- A toy quadcopter of about 129 g stands and lands on two of these, one at each side.
- Datum: middle of the belly's underside, z = 0, y forward. The floor is at z = -33.
- Belly, each side: peg holes 2.2 mm wide and 3 deep at x = 33, y = ±33; pilot holes for 1.7 mm tapping screws (head 3.2 mm) at x = 27.5, y = ±33. The other side has the same holes, mirrored.
- A camera hangs in the middle, 11.5 mm to each side and 13.6 deep; keep 20 mm each side of the middle free.
- Worst landing: 10 N upward on one point of contact.
- Grass, carpet and hard floors, cold days included.
- 200,000 a year, as one piece for both sides.

A landing gear for beginners should give and spring back, so it is a single bent rod, moulded in PP. The grade is an impact copolymer, because plain PP turns brittle near 0 °C and would snap on a cold day.

The 3.6 mm rod leaves the belly at one peg, splays outward to the floor, rises again and runs back to the other end. Contact points at about x = 40, y = ±37 give the craft a stance some 80 mm wide. They lie 8.6 mm sideways from the rod's root, so 10 N makes 86 N mm there, or about 19 MPa; this grade yields near 25.

Each end has a pad 1.4 mm thick with a peg and a screw hole. The peg takes side loads and the screw holds the pad up. A thin web flares from pad to rod and stiffens the corner.

Front and rear are mirror images, so the same piece, turned half round, fits the other side. The mould opens sideways and is parted along the rod, with one slide for pads, pegs and holes.

The part in CadQuery (millimetres):

```python
"""Skid. The right one, from the belly's centre; turned half round it is the left one."""

import math
import cadquery as cq

SPLIT = 44  # floor to the joint of the shells
DRAFT = 1
LEAD_IN = 0.3
BELLY = 11  # depth of the body
BODY_CLEAR = 1.9
SKID_D = 3.6
SKID_LEG, SKID_SCREW_X, SKID_PAD, SKID_PAD_W, SKID_PEG, SKID_PEG_L = (33, 33), 27.5, 1.4, 5, 2, 3
SKID_BLEND = (3.7, 5, 1.6)  # web from pad to leg: inward from the leg's axis, down, thick
SKID_DROP = SPLIT - BELLY - SKID_D / 2
SKID_WAY = [  # points of the front half, each with the rod's direction
    ((*SKID_LEG, -SKID_PAD / 2), (0, 0, -1)), ((33.6, 36.5, -12), (0.1, 0.45, -1)), ((35.3, 41.5, -24), (0.25, 0.1, -1)),
    ((40.3, 37.5, -SKID_DROP), (0.8, -1, 0)), ((44.5, 31.5, -25), (0.1, -0.6, 1)), ((40, 23, -19), (-0.75, -1, 0)), ((32, 0, -22), (0, -1, 0)),
]
SLOPE = math.tan(math.radians(DRAFT))


def both(x, y):
    """A place and its mirror image across x."""
    return [(x, y), (x, -y)]


def rod(way, diameter):
    start = cq.Plane(origin=way.startPoint(), normal=way.tangentAt(0))
    return cq.Workplane(start).circle(diameter / 2).sweep(way)


def skid_way():
    rear = [((x, -y, z), (-i, j, -k)) for (x, y, z), (i, j, k) in SKID_WAY[-2::-1]]
    points, ways = zip(*SKID_WAY, *rear)
    return cq.Edge.makeSpline(
        [cq.Vector(*point) for point in points],
        tangents=[cq.Vector(*way).normalized() for way in ways],
        scale=False,
    )


skid = (
    cq.Workplane("XY")
    .pushPoints(both((SKID_LEG[0] + SKID_SCREW_X) / 2, SKID_LEG[1]))
    .slot2D(SKID_LEG[0] - SKID_SCREW_X + SKID_PAD_W, SKID_PAD_W)
    .extrude(-2 * SKID_PAD)
)
underside = cq.Plane(origin=(SKID_SCREW_X, 0, -SKID_PAD), xDir=(0, 1, 0), normal=(SLOPE * 0.6, 0, 1))
skid = skid.cut(cq.Workplane(underside).rect(100, 100).extrude(-10))
skid = skid.union(rod(skid_way(), SKID_D))

inward, down, thick = SKID_BLEND
for x, y in both(*SKID_LEG):
    web = (
        cq.Workplane("XZ", origin=(0, y, 0))
        .bezier([(x - inward, -SKID_PAD), (x - SKID_D / 2 - 0.3, -SKID_PAD - 1), (x - SKID_D / 6, -SKID_PAD - down)])
        .lineTo(x, -SKID_PAD - down)
        .lineTo(x, -SKID_PAD / 2)
        .lineTo(x - inward, -SKID_PAD / 2)
        .close()
        .extrude(thick / 2, both=True)
    )
    skid = skid.union(web)

pegs = cq.Workplane("XY").pushPoints(both(*SKID_LEG)).circle(SKID_PEG / 2).extrude(SKID_PEG_L - 0.2)
skid = skid.union(pegs.faces(">Z").edges().chamfer(LEAD_IN))
skid = skid.pushPoints(both(SKID_SCREW_X, SKID_LEG[1])).hole(BODY_CLEAR, 2 * SKID_PAD)

result = skid
```
